- Carries the ball knob by which an operator opens the tilt latch of a glass lifter, often in gloves.
- Lever: 8 mm steel plate with a 10.1 mm hole. Datum: the lever's outer face. The stem stands square to it.
- Behind the lever, a fixed plate passes with 1 mm of clearance, so nothing may stand out on that side.
- Knob: 32 mm ball with an M10 thread 18 mm deep. It must seat on its flat and leave room for fingers between ball and lever.
- Normal pull is about 20 N. A careless 300 N on the ball must not bend the stem.
- The joint to the lever is never undone, but a broken knob is replaced on site.
- Rain and dust; 200 a year.

One end is permanent and the other must unscrew, so the two ends differ. The stem is turned from S355, which can be welded to the lever. Free-cutting steel would turn faster but welds badly.

The foot is a plain 10 mm spigot, 7 mm long. In the 8 mm plate it leaves a 1 mm recess, so the plug weld can stay flush and clear the plate behind.

The body is 12 mm thick and 45 mm long, which gives the fingers their room. Its lower shoulder sets the stem square on the lever.

The M10 end is 16 mm long, shorter than the knob's thread, and is relieved to 8 mm beside the shoulder. The ball therefore screws down until its flat seats.

With 300 N at the ball's middle, 58 mm from the lever, the foot sees 17 N m, or about 177 MPa. That is half the yield.

The model, in CadQuery:

```python
"""Latch stem. Its foot is plain, and plug welded in the latch lever."""

import cadquery as cq

STEM_D, STEM_THREAD, STEM_TIP_LENGTH, STEM_RELIEF = 12, 10, 16, 2  # the knob's thread is relieved to its core beside the shoulder
LATCH_STEM = 45
LATCH_STEM_FOOT = 7


def double_stud(d, length, foot, tip):
    """A plain body from z = 0 to length, with a chamfered end (diameter, length) below and above. On this stem only the upper end is threaded."""
    return (
        cq.Workplane("XY")
        .circle(d / 2)
        .extrude(length)
        .faces(">Z")
        .workplane()
        .circle(tip[0] / 2)
        .extrude(tip[1])
        .faces("<Z")
        .workplane()
        .circle(foot[0] / 2)
        .extrude(foot[1])
        .faces(">Z")
        .edges()
        .chamfer(tip[0] * 0.1)
        .faces("<Z")
        .edges()
        .chamfer(foot[0] * 0.1)
    )


stem = double_stud(STEM_D, LATCH_STEM, (STEM_THREAD, LATCH_STEM_FOOT), (STEM_THREAD, STEM_TIP_LENGTH))
relief = (
    cq.Workplane("XY")
    .workplane(offset=LATCH_STEM)
    .circle(STEM_D / 2)
    .circle(STEM_THREAD / 2 - 1)
    .extrude(STEM_RELIEF)
)

result = stem.cut(relief)
```
